In a geared servo, two upright steel pins carry the gears. When the plastic cover is lowered, the free upper end of each pin must find a firm seat in it.

- Pin: 1.48 mm, ground; its tip reaches 1.9 mm above the level where the gear's float ends. It must slip in by hand and come out again for repair.
- Cover: a blind hole of 2.97 mm, which starts 0.4 mm above that level and is 1.7 mm deep.
- The gear's upper end runs against this part, at that level.
- On one of the two axes, a neighbouring wheel of 14.5 mm turns 9 mm away, and its top can rise to the same level.
- Side load up to 100 N at stall.
- 60,000 a year, one kind for both places.

With 100 N on a 1.48 mm pin, bare plastic would soon wear oval. A brass bush of 3 mm spreads the load to about 20 MPa over the 1.7 mm that stand in the cover. It is turned from bar and knurled to hold.

The bush is 2.1 mm long: it fills the hole and stands 0.4 mm proud, so the gear runs on brass and stays clear of the plastic. A flange would be the usual stop, but the neighbouring wheel's rim passes only 0.26 mm from a 3 mm bush. A 4 mm flange would lie over that rim at the same height and could rub. The floor of the hole sets the depth instead.

The bore goes right through at 1.5 mm, which gives the pin 0.02 mm of play. A 0.2 mm countersink at the lower end catches the pin as the cover comes down, and a chamfer at the other end leads the bush into its hole.

CAD program (OpenSCAD, mm):

```openscad
// Pin seat.

$fn = 96;

LEAD_IN = 0.3;
PIN_BORE = 1.5;
PIN_LEAD = 0.2;
SEAT_D = 3;
SEAT_L = 2.1;
eps = 0.01;

SEAT_PROFILE = [
    [SEAT_D / 2, 0],
    [SEAT_D / 2, SEAT_L - LEAD_IN],
    [SEAT_D / 2 - LEAD_IN / 2, SEAT_L]
];

module blank(profile) {
    rotate_extrude()
        polygon(concat([[0, 0]], profile, [[0, profile[len(profile) - 1][1]]]));
}

// Through bore with a 90 degree lead-in at the bottom face.
module pin_hole(bore, depth) {
    rotate_extrude()
        polygon([
            [0, -eps],
            [bore / 2 + PIN_LEAD + eps, -eps],
            [bore / 2, PIN_LEAD],
            [bore / 2, depth + eps],
            [0, depth + eps]
        ]);
}

difference() {
    blank(SEAT_PROFILE);
    pin_hole(PIN_BORE, SEAT_L);
}
```
